- Base for about 3 kg of switchgear and valves in a control box. It is equipped on the bench, then lowered in; nobody can reach beneath it afterwards.
- Datum: middle of the box's front edge; x right, y back.
- Inside of the box: x ±206, y 1.5 to 298. Air slots in its floor, y 12 to 40, must stay open.
- Four standoffs with M4 threads, at x/y -150/60, -85/235, 190/52 and 190/190, hold the plate 8.5 above the floor.
- M4 screws from above, x/y: rails -82.5/100, 177.5/100, 68/243, 182/243; duct -15/172, 165/172; heat sink -57/214, 47/214, -57/258, 47/258; vacuum manifold -190/59, -170/59.
- M3 screws for the air valves: -132/151, -116/151.
- Mains is present, so the plate must be earthed through its standoffs.
- Dry indoor air. 200 a year.

Whatever sits on the plate is screwed down from above with no access below, so the nuts must stay in the plate. Twelve holes of 5.4 take M4 clinch nuts and two of 4.2 take M3. Four plain 4.5 holes fit over the standoffs.

- **Outline:** 396 x 228, from y 42 to 270. It leaves the air slots open and 8 mm free at each side, so the loaded plate can be lowered in without scraping.
- **Thickness 1.9:** taken as a strip over 340 between standoffs, with all 30 N in the middle, it sags 30 x 340³ / (48 x 210,000 x 130) = 0.9 mm. The screws' ends reach about 5 below the plate, which leaves over 2 to the floor.
- **Material:** galvanised sheet needs no paint in dry air, and its bare zinc conducts to the standoffs for the earth.

It stays flat, with no bends. The laser cuts outline and holes together, which holds the rails, valves and heat sink in their places.

The model, in OpenSCAD:

```openscad
// Mounting plate.

$fn = 96;

THICK = 1.9;
CLEAR_M4 = 4.5;  // ISO 273
CLINCH_M3 = 4.2;  // hole
CLINCH_M4 = 5.4;
PLATE = [396, 228];
PLATE_R = 3;
PLATE_Y = 156;
PLATE_SCREWS = [[-150, 60], [-85, 235], [190, 52], [190, 190]];
RAIL_SCREW_INSET = 15;
CONTROL_RAIL = [47.5, 100, 290];  // middle and length
POWER_RAIL = [125, 243, 144];
DUCT_AT = [75, 172];
DUCT_SCREW_X = 90;
SINK_AT = [-5, 236];
SINK = [94, 64];
SINK_FOOT = 10;
VALVE_AT = [-124, 160];
VALVE_SCREWS = [[-8, -9], [8, -9]];
BLOCK_AT = [-180, 72];
BLOCK_SCREWS = [[-10, -13], [10, -13]];
SIDES = [-1, 1];
RAIL_SCREWS = [
    for (rail = [CONTROL_RAIL, POWER_RAIL], s = SIDES)
        [rail[0] + s * (rail[2] / 2 - RAIL_SCREW_INSET), rail[1]]
];
DUCT_SCREWS = [for (s = SIDES) DUCT_AT + [s * DUCT_SCREW_X, 0]];
SINK_SCREWS = [
    for (s = SIDES, t = SIDES)
        [s * (SINK[0] + SINK_FOOT) / 2, t * (SINK[1] / 2 - SINK_FOOT)]
];

module holes(places, d) {
    for (p = places)
        translate(p) circle(d = d);
}

module plate() {
    linear_extrude(height = THICK)
        difference() {
            translate([0, PLATE_Y])
                offset(r = PLATE_R)
                    square(PLATE - 2 * [PLATE_R, PLATE_R], center = true);
            holes(PLATE_SCREWS, CLEAR_M4);
            holes(RAIL_SCREWS, CLINCH_M4);
            holes(DUCT_SCREWS, CLINCH_M4);
            translate(SINK_AT) holes(SINK_SCREWS, CLINCH_M4);
            translate(BLOCK_AT) holes(BLOCK_SCREWS, CLINCH_M4);
            translate(VALVE_AT) holes(VALVE_SCREWS, CLINCH_M3);
        }
}

plate();
```
